An electrics cabinet of about 85 kg is lowered as a unit over pump and tank, which are already on the truck. It needs a foot to stand on and be screwed down by.

Datum is the cabinet's inner front corner; u runs outward, v to the rear. The cabinet's 3 mm walls follow v = 0, u = 0 and v = 900, out to u = 365; the outer side is open. They are welded to your part.

Standing on the same deck: pump flange u 68 to 308, v 50 to 290; tank from u = 316, v 25 to 539; drive motor flange from u = 252, v 547 to 793; a cable grommet of 80 diameter at (150, 450).

The deck has M8 threads at (280, 22), (70, 330), (340, 875) and (140, 875). 120 a year.

The part has to run under three walls and keep off everything inside them, so it becomes a flat C, open on the outer side like the cabinet. I cut it from 6 mm S235. That is stiff enough to keep the thin walls square while the unit hangs on the crane.

The front leg is 40 wide beside the pump, which leaves 10 mm to its flange, and narrows to 23 where the tank begins. Along the inner wall the strip is 45 wide next to the pump. Behind the pump, from v = 308, it widens to 95, which makes room for the screw at (70, 330) and still clears the grommet by 15. The rear leg is 45 wide.

The four holes are 9 mm for M8, so the cabinet can shift a little to find its threads. Laser cutting makes such a stepped outline at no extra cost.

The model, in FreeCAD:

```python
"""Cabinet base, drawn in the truck's coordinates: x = -650 - u, y = 1400 + v. Its underside is z = 0."""

import FreeCAD as App
import Part
from FreeCAD import Vector

LENGTH = 2300
CLEAR = {4: 4.5, 5: 5.5, 6: 6.6, 8: 9, 10: 11, 12: 13.5, 16: 17.5, 20: 22}
ARM_LONG = 1400
BLOCK_TOP = 637
CABINET_IN = -650
CABINET_SEAM = -1015
CABINET_LOW = BLOCK_TOP + 6
CABINET_SCREWS = [(-930, 1422), (-720, 1730), (-990, 2275), (-790, 2275)]

thickness = CABINET_LOW - BLOCK_TOP

corners = [(CABINET_SEAM, ARM_LONG), (CABINET_IN, ARM_LONG), (CABINET_IN, LENGTH), (CABINET_SEAM, LENGTH), (CABINET_SEAM, 2255), (-745, 2255), (-745, 1708), (-695, 1708),
           (-695, 1440), (-955, 1440), (-955, 1423), (CABINET_SEAM, 1423)]
outline = Part.makePolygon([Vector(x, y, 0) for x, y in corners + corners[:1]])
base = Part.Face(outline).extrude(Vector(0, 0, thickness))

# Round the inner corner
corner = Vector(-745, 2255, thickness / 2)
base = base.makeFillet(15, [e for e in base.Edges if e.CenterOfMass.distanceToPoint(corner) < 0.01])

holes = [Part.makeCylinder(CLEAR[8] / 2, thickness + 2, Vector(x, y, -1)) for x, y in CABINET_SCREWS]
base = base.cut(holes)

result = base
Part.show(result)
```
